Each wheel of a tracked mower turns on two ball bearings, on a bolt that passes through a folded steel beam. Design that bolt.

- From the beam's outer face, its two 4 mm cheeks lie at 0 to 4 and 124 to 128 mm, with holes or slots 20.5 mm wide.
- The bearings have 20 mm bores and lie at 17 to 29 and 99 to 111 mm. They must slide on by hand.
- Spacers fill the rest, with a fork's legs at the front wheels, and the bolt clamps the whole stack.
- An M20 lock nut, 20 mm high, sits on the far side.
- The 150 kg machine may land on one wheel at three times its weight, 4.4 kN.
- Depots remove it with ordinary spanners after years in mud.
- 3,600 a year.

A standard M20 bolt isn't held to a bearing fit on its shank, so this one is turned. I start from C45 hexagon bar, 30 mm across flats, so the bar itself supplies the spanner faces of the 13 mm head.

The shank is 19.96 mm. The 0.04 mm below the bearing bore leaves room for zinc plating and still lets the bearings slide.

Half the landing load acts 21 mm from each cheek's middle: 2.2 kN × 21 mm = 46 N m, or 59 MPa in the shank. C45 carries that easily, so the bearing sets the diameter and strength does not.

The bolt is 150 mm long under the head. After 128 mm of beam and 20 mm of nut, 2 mm stands proud. The last 27 mm is threaded and begins at 123 mm, so both bearings sit on plain shank.

The model, in CadQuery:

```python
"""Axle bolt. z = 0 is under its head, on the beam's outer face; the shank points to -z, so 128 mm into the beam is z = -128."""

from math import cos, pi
import cadquery as cq

AXLE_D, AXLE_L = 19.96, 150  # both bearings slide onto the turned and plated shank

size, pitch, length, d, flats = 20, 2.5, AXLE_L, AXLE_D, 30
head = 13
corner, edge, lead = flats / 2 / cos(pi / 6), flats * 0.062, 0.7 * pitch
tip = min(size, d) / 2

hexagon = cq.Workplane("XY", origin=(0, 0, -length)).polygon(6, 2 * corner).extrude(length + head)

result = (
    cq.Workplane("XZ")
    .polyline([
        (0, -length), (tip - lead, -length), (tip, lead - length),
        (d / 2, 0), (flats / 2, 0), (corner + 0.1, edge),
        (corner + 0.1, head - edge), (flats / 2, head), (0, head),
    ])
    .close()
    .revolve(360, (0, 0, 0), (0, 1, 0))
    .intersect(hexagon)
)
```
